- The scale of a round pressure gauge, 0 to 25 bar, read on the spot. Class 1.0 allows an error of 0.25 bar.
- Pointer: sweeps 270 degrees clockwise, with the gap at the bottom. It is 39 mm long and 0.8 mm wide at the tip. Zero is set by refitting it on its shaft.
- The dial lies on a flat steel wall. Two M2.5 threads there are 20 mm left and right of the pointer's axis; the screw heads are 5 mm across.
- The pointer's shaft, under 2 mm thick, passes through the centre.
- A rubber gasket with an 88 mm bore surrounds the dial and bulges inward when squeezed. The window shows a circle of 87 mm.
- The pointer's rear face is 4.5 mm in front of the wall, and its hub, 5 mm across, ends 2.3 mm in front of it.
- EN 837-1 also asks for figures, unit and class.
- Behind glass, outdoors, -40 to +60 °C. 40,000 a year.

The reader must be able to judge 0.25 bar. I put a tick at every 0.5 bar, 51 in all and 5.4 degrees apart. At 41 mm radius that is 3.9 mm, so the allowed error is half a division, easily seen.

- **Ticks:** short ones 4 × 0.6 mm, long ones 7 × 1.2 mm every 5 bar. The short ones begin at 37 mm radius, so the 39 mm pointer overlaps them by 2 mm.
- **Disc:** 87 mm across, it fills the view and leaves 0.5 mm for the gasket to bulge.
- **Holes:** 5 mm for the shaft, well clear of it, and two of 2.7 mm for the screws. Their 0.1 mm of play could turn the dial by 0.1 / 20 = 0.3 degrees, which setting the zero takes out.
- **Making:** 0.8 mm aluminium 5052, cut by laser. The same laser engraves the ticks 0.3 mm deep; the disc is painted white and the ticks are filled black.

Figures, unit and class are still missing, so the marking does not yet meet EN 837-1.

The part in FreeCAD (millimetres):

```python
"""Dial. Its rear lies on the wall at Z = 0; the scale faces +Z, with Y up.

Seen from the front, the ticks are cut anticlockwise: ZERO_ANGLE is the 25 bar end, and the last tick, at the lower left, is 0 bar.
"""

import FreeCAD as App
import Part
from FreeCAD import Vector

DIAL_D, DIAL_T, DIAL_HOLE_D, DIAL_SCREW_X = 87, 0.8, 5, 20
SWEEP, DIVISIONS, MAJOR_EVERY, SCALE_R, TICK_DEPTH = 270, 50, 10, 41, 0.3
MAJOR_TICK, MINOR_TICK = (7, 1.2), (4, 0.6)
M2_5_CLEAR = 2.7

DIAL_SCREWS_AT = [Vector(x, 0, 0) for x in (-DIAL_SCREW_X, DIAL_SCREW_X)]
ZERO_ANGLE = 90 - SWEEP / 2
TICKS = [(ZERO_ANGLE + SWEEP * k / DIVISIONS, *(MINOR_TICK if k % MAJOR_EVERY else MAJOR_TICK)) for k in range(DIVISIONS + 1)]

dial = Part.makeCylinder(DIAL_D / 2, DIAL_T)
holes = [Part.makeCylinder(DIAL_HOLE_D / 2, DIAL_T)]
holes += [Part.makeCylinder(M2_5_CLEAR / 2, DIAL_T, at) for at in DIAL_SCREWS_AT]
dial = dial.cut(holes)

# A tick each 0.5 bar, a long one each 5 bar
ticks = []
for angle, length, width in TICKS:
    tick = Part.makeBox(length, width, TICK_DEPTH, Vector(SCALE_R - length, -width / 2, DIAL_T - TICK_DEPTH))
    ticks.append(tick.rotated(Vector(0, 0, 0), Vector(0, 0, 1), angle))
dial = dial.cut(ticks)

result = dial
Part.show(result)
```
